Where a packed stack of busway bars leaves its housing, the gap round it has to be closed against dust. The stack is 18 mm wide and 51.8 mm high, centred 2 mm to one side of the housing's centreline, and comes out of an opening 53 mm high in a flat metal end face; it stays straight for 12 mm outside, and steel plate feet stand on the same face from 15 mm either side of the centreline. Between the bars' rounded edges, four grooves 1.3 mm deep run along the top of the stack and four along the bottom. The piece goes on once the housing is closed, over bar tips that spread to 58 x 50.8 mm, must grip the stack without tools afterwards, and touches both live-bar insulation and earthed metal; 400 are used each year.

A closed ring has no joint to leak, but it must pass over tips much larger than the stack. That calls for rubber. Round the tips the window's edge grows from 2 x (16 + 49.8) = 132 mm to 2 x (58 + 50.8) = 218 mm, a stretch of about 65%, which EPDM takes and recovers from. EPDM also insulates.

The collar is flat, so it is die cut from 8 mm sheet, which stays on the straight part of the stack. Its window is 16 x 49.8 mm, 1 mm a side smaller than the stack. In place the edge is therefore stretched by about 6%, and the collar grips by itself. So light a stretch only bridges the grooves between the bars, and by itself would leave all eight open to dust. They are therefore filled flush where the collar will sit, before it is slid home, with a glue thick enough to stay in the lower four.

The outline is 28 x 68 mm. The width as cut is 2 mm less than the space between the plate feet, and the height covers the opening by 7.5 mm above and below, which gives a land for glue. The window is 2 mm off centre to follow the stack, so one side is 4 mm wide and the other 8 mm.

The collar is cut narrower than that space because the stack spreads it. Each side moves out by 1 mm and thins by only 0.1 to 0.2 mm, so in place it measures just under 30 mm and fits between the plate feet. Cut 30 mm wide, it would grow to about 31.7 mm, and its edges would stand 0.8 to 0.9 mm in the way of each plate foot.

CAD program (CadQuery, mm):

```python
"""End filler. A closed rubber collar that grips the stack by its own stretch; drawn as cut."""

import cadquery as cq

BAR_T, PE_T = 3, 2
BAR_H = 50.8
SLEEVE_T = 0.3
FILM_T = 0.2
STACK_PITCH = BAR_T + 2 * (SLEEVE_T + FILM_T)
STACK_W, STACK_H = 4 * STACK_PITCH + PE_T, BAR_H + 2 * (SLEEVE_T + FILM_T)
STACK_X = 2  # the stack's middle, from the housing's centreline at x = 0
FILLER_W, FILLER_T = 30, 8  # the width is the space between the plate feet, for the collar in place
FILLER_H, FILLER_GRIP = 68, 1  # its window is cut this much a side under the stack, whose grooves are first filled with glue

window = (
    cq.Workplane("XY")
    .center(STACK_X, 0)
    .rect(STACK_W - 2 * FILLER_GRIP, STACK_H - 2 * FILLER_GRIP)
    .extrude(FILLER_T)
    .edges("|Z")
    .fillet(1)
)

# The stack moves each side out by the grip, so the outline is cut that much narrower a side
result = cq.Workplane("XY").rect(FILLER_W - 2 * FILLER_GRIP, FILLER_H).extrude(FILLER_T).cut(window)
```
